An ankle hinge turns on this pin. From the leg outward it passes through a fixed leaf 4 mm thick, with a 6 mm hole countersunk to 8 mm on the leg's side. Next come 0.15 mm of play and a plastic bush 5.25 mm long, which has a 6.03 mm bore once fitted and sits in the moving leaf. The bush ends 0.15 mm short of that leaf's outer face, on which a 1 mm washer lies, and another 0.15 mm of play follows. A cap held by an M4 screw closes the stack at 10.7 mm from the leg's side.

The pin must stay fast in the first leaf, and nothing may stand out toward the ankle bone. It carries 120 N in each stride and 300 N in a stumble, swinging up to 41°, for a million strides with sweat about. We make 40 a year.

Sweat calls for stainless steel, and a plastic bush wants a hard, smooth partner. Grade 420 can be hardened, so the pin is turned and tapped, hardened to about 32 HRC, then ground on both fits.

Between its head and the leaf's outer face it is 6.025 mm across and presses into the leaf. The rest is 5.95 mm, which leaves 0.08 mm to run in the bush. A conical head 8 mm across fills the countersink flush and stops the pin from being pulled outward.

It is 10.7 mm long, so the cap seats on its end and not on the washer, and the play survives tightening. An M4 thread right through takes the screw. That leaves a wall of just under 1 mm, which is enough: 300 N acting 2.8 mm from the leaf gives about 50 MPa.

CAD program (CadQuery, mm):

```python
"""Pivot pin. Pressed through the upper leaf from the leg's side; tapped M4 for the cap's screw."""

import cadquery as cq

LEAD_IN = 0.3  # chamfer at the tip, and length of the taper that leads into the press fit
LEAF_T = 4
PIN_D = 6
BUSH_FLANGE_T = 1.4
THRUST_T = 1
PIN_HEAD_D = 8
PIN_TIGHT = 0.025
PIN_PLAY = 0.05
END_PLAY = 0.15
PIN_LENGTH = 2 * LEAF_T + BUSH_FLANGE_T + THRUST_T + 2 * END_PLAY


def pivot_pin_profile():
    """From the tip to the head, as (diameter, z)."""
    tight, running = PIN_D + PIN_TIGHT, PIN_D - PIN_PLAY
    return [(running - 2 * LEAD_IN, PIN_LENGTH), (running, PIN_LENGTH - LEAD_IN), (running, LEAF_T), (tight, LEAF_T - LEAD_IN), (tight, (PIN_HEAD_D - tight) / 2), (PIN_HEAD_D, 0)]


profile = [(4, PIN_LENGTH), *pivot_pin_profile(), (4, 0)]

result = (
    cq.Workplane("XZ")
    .polyline([(d / 2, z) for d, z in profile])
    .close()
    .revolve(360, (0, 0, 0), (0, 1, 0))
)
```
